A socket stands just above the front of a circuit board. Fifteen of its contacts have solder lugs facing down, and each needs a conductor to the board that also stops the socket's middle from moving when a card is plugged in or pulled out.

Take the centre of the board's hole, at the top face, as datum, with x towards the socket and z up. The hole is 1.3 mm, plated, through a 1.6 mm board; up to 2 mm may stand out below. The lug's flat underside is at z 2.4, from x 2.3 to 6.5, and the socket's back wall rises at x 6.5. The lug is 1.3 mm wide at its narrowest.

Each conductor carries 2 A and up to 5.4 N along x, either way. Both ends are hand-soldered. That makes 15,000 a year.

A single bent wire can be both conductor and brace. I use half-hard brass C260, 1.0 mm thick and tinned for soldering, cut and bent once.

The wire lies under the lug, so its axis is at z 1.9. With 5.4 N at that height, bending at the board is 5.4 x 1.9 / 0.098 = 105 MPa; half-hard brass springs back from about 330 MPa.

The bend has a 1.7 mm radius on the centre line, nearly all that the height allows: it starts 0.2 mm above the board. The outer fibre stretches 0.5 / 1.7 = 29%, and a tighter bend would stretch it more. The bend ends at x 1.7, before the lug begins, so the whole lap is straight.

The wire reaches x 6.2, 0.3 mm short of the socket's wall. That gives 3.9 mm of lap and about 1.4 MPa in the solder. Below the board, 1.2 mm stands out for the joint.

The part in OpenSCAD (millimetres):

```openscad
// Short link.

$fn = 96;

BOARD_T = 1.6;
LEAD_OUT = 1.2;  // leads under the board
BLOCK = 10;
RIDGE_H = 4.6;
STRIP = 0.3;
CAVITY_H = RIDGE_H + 2 * STRIP;
WIRE_D = 1;
BEND_R = 1.7;
SHORT_REACH = 6.2;
SHORT_LINK_H = (BLOCK - CAVITY_H - WIRE_D) / 2;
d = WIRE_D;
radius = BEND_R;
reach = SHORT_REACH;
height = SHORT_LINK_H;
eps = 0.001;

module wire() {
    // lead through the board
    translate([0, 0, -BOARD_T - LEAD_OUT])
        cylinder(d = d, h = BOARD_T + LEAD_OUT + height - radius + eps);

    // bend
    translate([radius, 0, height - radius])
        rotate([90, 0, 0])
            rotate([0, 0, 90])
                rotate_extrude(angle = 90)
                    translate([radius, 0])
                        circle(d = d);

    // straight run above the board
    translate([radius - eps, 0, height])
        rotate([0, 90, 0])
            cylinder(d = d, h = reach - radius + eps);
}

wire();
```
